The sliding half of a telescopic shears handle. It carries the user's grip and runs over a fixed inner tube. 200,000 a year; light weight matters, since the tool is held at shoulder height.

From its front mouth:

- A nylon collar, 27.175 mm across, sits 9 mm deep in the mouth. Its neck is 0.2 mm smaller in radius at the front, over 1.5 mm. It must stay in.
- Inner tube: 25.4 mm plus 0.06 mm of coat all round.
- A plug on the inner tube has 26.9 mm flanges. Pushed in, it spans 236 to 282 mm. The handle must travel at least 170 mm and then stop on the plug's front flange.
- A lock ring wedges in the bore, which must be 27.175 mm, and springs it oval.
- A rubber grip, 28 mm bore, stretches over the rear end.

The hand pushes sideways with 150 N, 240 mm from the mouth. Water gets inside.

A thin wall saves weight and lets the lock spring the tube, so it is 28.575 x 0.7 mm, which gives the 27.175 mm bore. At full reach the plug bears about 82 mm in, and the hand bends the tube there with 150 × 0.157 = 24 N m. That is about 57 MPa. The lock stresses it more: I estimate 260 MPa at a tight lock, to be tested, so the steel is S350GD+Z, about as strong as S355. The tube is bought galvanised, because powder doesn't reach the bore.

It is sawn to 299 mm, which covers the plug by 17 mm when pushed in.

Rolling makes the other features without extra pieces. The mouth is turned in by 0.2 mm over 1.5 mm, into the collar's neck. A round groove 0.5 mm deep, 54 mm behind the mouth, leaves a bead of about 26.2 mm inside. That clears the coated inner tube by 0.33 mm all round but catches the plug's flange, after 180 mm of travel.

CAD program (FreeCAD, mm):

```python
"""Outer tube. Its rolled lip holds the collar; the groove leaves a bead inside, which stops the cam plug at full reach."""

import math

import FreeCAD as App
import Part
from FreeCAD import Vector

OUTER_D = 28.575
OUTER_WALL = 0.7
OUTER_LEN = 299
OUTER_BORE = OUTER_D - 2 * OUTER_WALL
LIP, LIP_LEN = 0.2, 1.5  # the outer tube's mouth is rolled into the collar's neck
GROOVE_AT, GROOVE_W, GROOVE_DEPTH = 54, 3.4, 0.5
rolled = True

lip = LIP * rolled
groove_r = ((GROOVE_W / 2) ** 2 + GROOVE_DEPTH**2) / (2 * GROOVE_DEPTH)
edges = []
for r, radius in ((OUTER_D / 2, 0.5 + OUTER_WALL), (OUTER_BORE / 2, 0.5)):
    mouth, neck, end = Vector(r - lip, 0, 0), Vector(r, 0, LIP_LEN), Vector(r, 0, OUTER_LEN)
    edges.append(Part.LineSegment(mouth, neck).toShape())
    if rolled:
        # the groove's arc runs into the wall through a tangent arc on each side
        centre = Vector(r - GROOVE_DEPTH + groove_r, 0, GROOVE_AT)
        half = math.sqrt((groove_r + radius) ** 2 - (groove_r - GROOVE_DEPTH + radius) ** 2)
        on_wall, on_groove = [], []
        for side in (-1, 1):
            c = Vector(r - radius, 0, GROOVE_AT + side * half)
            to_wall = Vector(1, 0, 0)
            to_groove = (centre - c).normalize()
            to_middle = (to_wall + to_groove).normalize()
            on_wall.append(c + to_wall * radius)
            on_groove.append(c + to_groove * radius)
            edges.append(Part.Arc(on_wall[-1], c + to_middle * radius, on_groove[-1]).toShape())
        bottom = Vector(r - GROOVE_DEPTH, 0, GROOVE_AT)
        edges.append(Part.Arc(on_groove[0], bottom, on_groove[1]).toShape())
        edges.append(Part.LineSegment(neck, on_wall[0]).toShape())
        edges.append(Part.LineSegment(on_wall[1], end).toShape())
    else:
        edges.append(Part.LineSegment(neck, end).toShape())
for z, inward in ((0, lip), (OUTER_LEN, 0)):
    edges.append(
        Part.LineSegment(
            Vector(OUTER_BORE / 2 - inward, 0, z), Vector(OUTER_D / 2 - inward, 0, z)
        ).toShape()
    )

profile = Part.Face(Part.Wire(Part.sortEdges(edges)[0]))
result = profile.revolve(Vector(0, 0, 0), Vector(0, 0, 1), 360)
Part.show(result)
```
